- Holds a motor's leads against the rim of its flange, so that a tug on the cable doesn't reach the splices.
- Three phase leads of 0.9 mm, insulated with PTFE, and two thermistor wires of 0.5 mm lie side by side in a silicone sleeve, pressed flat to 4.7 × 1.6 mm, with walls of 0.35 mm. Their insulation mustn't be crushed.
- Seat: a flat on the aluminium rim, 12.3 mm long on the smaller actuator and about 5 mm high. It has two M1.6 threads, 8.4 mm apart, one on each side of the sleeve.
- It may stand up to 5 mm off the flat, screw heads included.
- Indoors, dry, warm to about 80 °C.
- Two for each pair of actuators: 3,000 a year.

The grip comes from the sleeve. A groove 1.45 mm deep presses the 1.6 mm sleeve by 0.15 mm. That is a fifth of its two walls, 0.15/0.7, and the 0.9 mm lead inside is not squeezed. The groove is 5.0 mm wide, so the sleeve has 0.15 mm at each side.

Alone, that grip is too weak. Silicone of about 4 MPa, squeezed by a fifth, bears with some 0.9 MPa on a strip of about 0.5 × 4 mm along each phase lead: 1.8 N. With friction of 0.3 on two sides that holds about 1 N a lead, 3 N in all, and a hand on the cable easily pulls 20 N. The thermistor wires aren't held at all: the sleeve's walls leave 1.45 − 0.70 = 0.75 mm for their 0.5 mm. So the sleeve is also bound round all five with four turns of 0.5 mm polyester lacing cord, close to the clip on the splices' side. It is tied by hand before the clip goes on, and the leads keep a little slack between it and the splices.

Pulled to 5 N, each turn presses inward with 2π × 5 = 31 N. Four turns press with 126 N, and with friction of 0.3 they hold 38 N, nearly twice the hand's 20 N. The cord draws the leads into a round bunch. The hollows between the phase leads have room for only 0.43 mm, so the 0.5 mm thermistor wires stand proud there and are pressed too. The sleeve's wall pads the insulation under the cord. The bunch is about 1.9 mm thick, and 2.6 mm with the sleeve's walls. That is too thick for the 1.45 mm groove, so a tug draws the binding against the clip instead of pulling on the splices.

At 3,000 a year a small mould pays. Acetal is tough, smooth against silicone and needs no insulation from the leads. The groove opens on the underside, where the mould parts, so there is no undercut; the gate is at one end.

The block is 12.2 × 4 × 3 mm. It leaves 1.55 mm over the groove to bridge between the screws. Two 1.8 mm holes, 8.4 mm apart, stand 0.8 mm from the groove and 1.0 mm from the ends. The feet rest on the flat, so tightening the screws can't press the leads further.

The part in CadQuery (millimetres):

```python
"""Lead clip."""

import cadquery as cq

M16_CLEAR = 1.8
CLIP, CLIP_GROOVE, CLIP_SCREW_PITCH = (12.2, 4.0, 3.0), (5.0, 1.45), 8.4  # it squeezes the sleeve's walls by a fifth, and not the leads; the sleeve's binding catches on its edge
BOTTOM = (True, True, False)

clip = (
    cq.Workplane("XY")
    .box(*CLIP, centered=BOTTOM)
    .cut(cq.Workplane("XY").box(CLIP_GROOVE[0], CLIP[1], CLIP_GROOVE[1], centered=BOTTOM))
    .cut(
        cq.Workplane("XY")
        .pushPoints([(-CLIP_SCREW_PITCH / 2, 0), (CLIP_SCREW_PITCH / 2, 0)])
        .circle(M16_CLEAR / 2)
        .extrude(CLIP[2])
    )
)

result = clip
```
